- The part by which a robot's tool changer pulls a tool home and holds it.
- Datum: tool's seating face z = 0; the stud points into the changer.
- Tool block, aluminium: 18 mm socket a little over 6 mm deep, M8 thread on the axis below it.
- Changer's guide bore: 25 mm. Separate pins locate the tool, so the stud must not fight them.
- Six 12 mm steel balls: when locked, their centres are at z = 25, 15 mm from the axis, and they press at 45 degrees toward the changer.
- When released the balls leave a passage 25.6 mm across, but the stud has to push them out itself as it enters or leaves.
- Free depth in the changer: 41 mm.
- Pull: up to 5.6 kN, repeated at every tool change, with grease and some grit.
- 200 needed a year.

Hard balls press on a small area here, so the surface must be very hard and the core tough. I turn the stud from 16MnCr5, case-harden it, and grind pilot, shoulder, collar and track.

The balls run in a hollow track of 9 mm radius. It hugs their 6 mm radius and spreads the contact more than a cone would. The track leaves a neck 16.2 mm across. With the 9 mm bolt bore that is 143 mm² of steel. The M8 screw's head bears on the stud beyond the neck, so the neck is squeezed, not stretched, and the pull reaches the tool through the screw alone. On the screw's 36.6 mm², 5.6 kN gives 153 MPa. The screw must be class 8.8 or better and tightened to 25 N m: that clamps with about 15 kN, which keeps the shoulder seated under the pull and puts about 105 MPa on the neck.

The head is 24.6 mm across and clears the released balls by 0.5 mm a side. It tapers toward the tip, so it pushes the balls outward on the way in. The collar is 24.7 mm, 0.15 mm a side in the guide bore, and leaves the locating to the pins.

An M8 cap screw passes right through, its head sunk in the tip. An 18 mm pilot, 6 mm long, centres the stud in the tool. At 38 mm it stops 3 mm short of the end of the free depth.

The model, in CadQuery:

```python
"""Pull stud."""

from math import sqrt
import cadquery as cq

SLANT = sqrt(0.5)
BALL_D = 12
BALL_X = 25
BALL_R = 15
STUD_D = 25
STUD_L = 38
STUD_PILOT = 18
STUD_PILOT_L = 6
TRACK_R, STUD_HEAD_R, STUD_SEAT = 9, 12.3, (13.5, 8.5)  # the stud's neck is a hollow track, which spreads the balls' load
TRACK_SHIFT = (TRACK_R - BALL_D / 2) * SLANT  # the balls pull on the track at 45 degrees
TRACK_CENTRE = (BALL_R + TRACK_SHIFT, BALL_X - TRACK_SHIFT)


def track(r, side):
    """The point at radius r on the stud's track, toward the head (1) or the collar (-1)."""
    return r, TRACK_CENTRE[1] + side * sqrt(TRACK_R ** 2 - (TRACK_CENTRE[0] - r) ** 2)


COLLAR_R, PILOT_R = STUD_D / 2 - 0.15, STUD_PILOT / 2 - 0.01  # the collar only guides; the pins locate
STUD_PILOT_END = [(PILOT_R - 0.5, -STUD_PILOT_L), (PILOT_R, 0.5 - STUD_PILOT_L), (PILOT_R, 0), (COLLAR_R, 0)]
STUD_HEAD = [(STUD_HEAD_R, STUD_L - 5.5), (8.5, STUD_L)]
STUD_BORE = 9

seat_r, seat_z = STUD_SEAT[0] / 2, STUD_L - STUD_SEAT[1]
bore = [(seat_r, STUD_L), (seat_r, seat_z), (STUD_BORE / 2, seat_z), (STUD_BORE / 2, -STUD_PILOT_L)]
stud = (
    cq.Workplane("XZ")
    .polyline([track(STUD_HEAD_R, 1), *STUD_HEAD, *bore, *STUD_PILOT_END, track(COLLAR_R, -1)])
    .threePointArc((TRACK_CENTRE[0] - TRACK_R, TRACK_CENTRE[1]), track(STUD_HEAD_R, 1))
    .close()
    .revolve(360, (0, 0), (0, 1))
)

result = stud
```
